Under a drone's hopper a disc flings granules sideways. This part closes the drive housing above the disc and keeps grain from flying up. Datum: the disc's axis, z = 0 at the housing's lower face.

- Housing: five M4 through bolts at (41, 60), (-30, 97), (-104, 20), (±41, -57). The belt's case in it reaches y = 117.
- Shaft: the lower bearing, 8 x 16 x 5, sits here with its top at z = 0. The belt loads it with about 50 N.
- Grain falls through two opposite sectors, radius 24 to 50, 66 degrees wide, centred on the x axis.
- Disc: 230 across; its vanes are 14 high, and their tops turn at z = -27.4.
- No grain may leave more than 20 degrees above level.
- A gear above (-52, 62) sheds dust, which must fall out.
- Hosed daily. 2,000 a year.

What stops rising grain is how far the rim overhangs the vanes and how little it stands above them. I make the guard 360 mm across, with a lip that ends 3.4 mm above the vanes. The lip lies 64 mm outside them, so grain from their tops can't climb above 3 degrees, nor grain from the disc's face above 16, and the level throw stays clear.

The rest is a shallow 2 mm cone, stiff for its weight, with a raised box in the middle that follows the housing and takes the bolts. A 22 mm boss holds the bearing. Its seat is bored after moulding, to 15.95, because a moulded hole wouldn't hold a press fit. A 2 mm shoulder under it keeps the bearing from dropping.

The grain openings are 1 mm larger all round than the sectors through which it falls, so no edge catches. A 22 mm hole under the gear lets dust and water out. It doesn't drain the belt's case, which has its own wall: water that seeps in there would stand on the guard and could leave only through the bearing. So a 5 mm hole through the top of the box at (0, 16), beside the boss, drains the case. There it lies inside the ring where grain falls and is flung outward; farther out, over the vanes, grain would fly up through it into the belt. Glass-filled nylon doesn't rust, and one mould forms it all.

CAD program (CadQuery, mm):

```python
"""Spreader guard. The housing's lower face, the brief's z = 0, lies at z = 98 here."""

import math
import cadquery as cq

CLEAR = {3: 3.4, 4: 4.5, 5: 5.5, 6: 6.6}  # ISO 273 clearance holes
DRAFT = 1


def tan(degrees):
    return math.tan(math.radians(degrees))


def polar(radius, degrees):
    return radius * math.cos(math.radians(degrees)), radius * math.sin(math.radians(degrees))


GUARD_Z = 98
SPREADER_WALL = 2.6
DRUM, SERVO_LOBE, FRONT_LOBES = (0, 0, 68), (-72, 49, 13), [(-41, -57, 12), (41, -57, 12)]
DECK_CIRCLES = [DRUM, (18, 112, 12), (-18, 112, 12), (-52, 62, 27), SERVO_LOBE, DRUM, *FRONT_LOBES]
LUMP = (-118, -36, -12, 54, 16)
DECK_BOLTS = [(41, 60), (-30, 97), (-104, 20), (-41, -57), (41, -57)]
GUARD_BOSSES, GUARD_BOSS_R = 16, 164
GUARD_D, GUARD_RIM_Z, GUARD_LIP, GUARD_WALL = 360, 82, 8, 2  # the lip stays above the vanes, clear of the throw
GEAR_MODULE = 1.5
GATE_TEETH = 80
PINION_TEETH = 28
GATE_TRAVEL = 70
PORT_R = (24, 50)
SERVO_ANGLE = 130  # the gear's place round the disc's axis, from +x
PINION_AT = polar(GEAR_MODULE * (GATE_TEETH + PINION_TEETH) / 2, SERVO_ANGLE)
HORN_D = 20
SPREADER_BEARING = (8, 16, 5, 10.6)
BEARING_BOSS_D = 22
CASE_DRAIN = (5, 0, 16)  # beside the bearing's boss, and inside the disc's vanes
SPREADER_BEARING_SEAT = SPREADER_BEARING[1] - 0.05


def wrap(circles, by, z):
    """The outline of a band laid round circles (u, v, radius), anticlockwise, inset and at height z."""
    normals = [math.degrees(math.atan2(b[1] - a[1], b[0] - a[0]) - math.acos((a[2] - b[2]) / math.dist(a[:2], b[:2])))
               for a, b in zip(circles, circles[1:] + circles[:1])]
    path = cq.Workplane("XY", origin=(0, 0, z))
    for k, (u, v, r) in enumerate(circles):
        turn = (normals[k] - normals[k - 1]) % 360
        start, middle, end = [
            (u + du, v + dv)
            for du, dv in (polar(r - by, normals[k - 1] + turn * t) for t in (0, 0.5, 1))
        ]
        path = path.lineTo(*start) if k else path.moveTo(*start)
        path = path.threePointArc(middle, end)
    return path.close().val()


def deck(z, by):
    """The housing's two outlines, which overlap, widening downwards from z."""
    u0, u1, v0, v1, r = LUMP
    lump = [(u0 + r, v0 + r, r), (u1 - r, v0 + r, r), (u1 - r, v1 - r, r), (u0 + r, v1 - r, r)]
    height = GUARD_Z - GUARD_RIM_Z
    housing, side = [
        cq.Solid.makeLoft([wrap(c, by - height * tan(3), z - height), wrap(c, by, z)], True)
        for c in (DECK_CIRCLES, lump)
    ]
    return cq.Workplane(obj=housing).union(cq.Workplane(obj=side))


def turned(profile, rim):
    """Revolves corners (radius, z) about the z axis and rounds the rim."""
    return (
        cq.Workplane("XZ")
        .polyline(profile)
        .close()
        .revolve(360, (0, 0), (0, 1))
        .edges(cq.selectors.RadiusNthSelector(1))
        .fillet(rim)
    )


r, w = GUARD_D / 2, GUARD_WALL
low, width = GUARD_RIM_Z - GUARD_LIP, SPREADER_BEARING[2]
down = cq.Vector(0, 0, -1)
top = cq.Workplane("XY", origin=(0, 0, GUARD_Z))

# The shell
outside = turned([(0, low), (r, low), (r - 0.5, GUARD_RIM_Z), (74, GUARD_Z - 3), (0, GUARD_Z - 3)], 4)
inside = turned([(0, low), (r - w, low), (r - w - 0.4, GUARD_RIM_Z - w + 0.4), (73.7, GUARD_Z - 3 - w), (0, GUARD_Z - 3 - w)], 2)
body = (
    outside
    .union(deck(GUARD_Z, 0.2))
    .cut(inside)
    .cut(deck(GUARD_Z - SPREADER_WALL, w + 0.2))
)

# Bosses under the rim and round the bearing
boss = cq.Solid.makeCone(3.5, 3.5 - 4 * tan(20), 4, cq.Vector(0, 0, GUARD_RIM_Z + 1), down)
bosses = (
    cq.Workplane("XY")
    .polarArray(GUARD_BOSS_R, 0, 360, GUARD_BOSSES)
    .eachpoint(lambda loc: boss.moved(loc))
)
bearing_boss = cq.Solid.makeCone(
    BEARING_BOSS_D / 2, BEARING_BOSS_D / 2 - (width + 2) * tan(DRAFT), width + 2, cq.Vector(0, 0, GUARD_Z), down
)
body = body.union(bosses).union(cq.Workplane(obj=bearing_boss))

# The two sectors through which the granules fall, 1 mm clear all round
(inner, outer), half = PORT_R, GATE_TRAVEL / 2 - 2
inner_corner = inner / math.cos(math.radians(half))
port = (
    top.polyline([
        polar(inner_corner, -half), polar(outer, -half), polar(outer, -half / 3),
        polar(outer, half / 3), polar(outer, half), polar(inner_corner, half),
    ])
    .close()
    .offset2D(1, "intersection")
    .extrude(-10)
    .edges("|Z and <X").fillet(2 + 1)
    .edges("|Z and (>Y or <Y)").fillet(3 + 1)
    .edges("|Z and >X").fillet(20 + 1)
)

result = (
    body
    .cut(top.circle(SPREADER_BEARING_SEAT / 2).extrude(-width))
    .cut(top.circle(13 / 2).extrude(-10))
    .cut(top.pushPoints(DECK_BOLTS).circle(CLEAR[4] / 2).extrude(-10))
    .cut(port)
    .cut(port.rotate((0, 0, 0), (0, 0, 1), 180))
    # dust and wash water fall out under the pinion
    .cut(top.pushPoints([PINION_AT]).circle((HORN_D + 2) / 2).extrude(-SPREADER_WALL))
    # wash water leaves the belt's case here, not through the bearing
    .cut(top.pushPoints([CASE_DRAIN[1:]]).circle(CASE_DRAIN[0] / 2).extrude(-10))
)
```
